Inside each wheel's sealed can, a magnet rotor with a bevel gear turns on a fixed axle that stands out from the can's floor. Design that axle.

Distances run from the floor inward. The floor has a 12 mm counterbore, 2.5 mm deep, and beyond it an M8 thread that ends 13 mm deep. The rotor runs on two bearings, 12 x 21 x 5, whose inner rings lie at 5.5 to 10.5 and 30.5 to 35.5 mm. A 1 mm circlip must keep the outermost ring on. The rotor's opening round the axle's foot is 21 mm wide. At worst the gear pushes 800 N sideways, 39.5 mm from the floor.

The can's floor is thin, so spread the tipping moment. Dry inside, light grease. Each crawler has four; that makes 600 a year.

An 800 N push 39.5 mm out tips the axle with 32 N m. A bare M8 stud would take all of that in its thread root. So a 20 mm collar lands on the floor and carries the moment there, while the thread pulls it tight. A short 12 mm spigot in the counterbore centres it.

At the shoulder of the inner bearing the lever is 34 mm: 27 N m on a 12 mm section gives 160 MPa. 42CrMo4 has ample margin, and the whole piece is turned from bar.

The bearing seats are 11.98 mm, so the rings slide on. A 14.8 mm shoulder stops the first ring, and a groove past the second takes the circlip. Three millimetres of the collar are milled to a 17 mm hexagon for tightening; the last 1.5 mm stay round, to keep the full landing face. The collar fits the rotor's opening with 0.5 mm all round.

The part in OpenSCAD (millimetres):

```openscad
// Rotor spindle. Its collar takes the bevel gear's tipping moment into the can's floor.
// The floor lies at z = 57.5, and the axle stands out from it toward -z.

$fn = 96;

CAN_END = 57.5;
SPINDLE_THREAD = [CAN_END + 4.2, CAN_END + 11.8];
ROTOR_BEARINGS = [22, 47];


module hexagon(across) {
    circle(r = across / sqrt(3), $fn = 6);
}


// Mills a hexagon on a round piece.
module spanner_flats(across, low, high) {
    difference() {
        children();
        translate([0, 0, low])
            linear_extrude(high - low)
                difference() {
                    circle(r = across);
                    hexagon(across);
                }
    }
}


module rotor_spindle_blank() {
    first = ROTOR_BEARINGS[0];
    shoulder = ROTOR_BEARINGS[1] + 5;
    relief = SPINDLE_THREAD[0];
    tip = SPINDLE_THREAD[1];

    rotate_extrude()
        polygon([
            [0, first - 2.8], [5.6, first - 2.8], [5.99, first - 2.4],
            [5.99, first - 1.1], [5.75, first - 1.1], [5.75, first], [5.99, first],
            [5.99, shoulder], [7.4, shoulder], [7.4, shoulder + 1],
            [10, shoulder + 1], [10, CAN_END], [5.98, CAN_END],
            [5.98, relief - 2.3], [5.7, relief - 2], [3.1, relief - 2], [3.1, relief],
            [4, relief], [4, tip - 0.8], [3.2, tip], [0, tip]
        ]);
}


spanner_flats(17, ROTOR_BEARINGS[1] + 5, CAN_END - 1.5)
    rotor_spindle_blank();
```
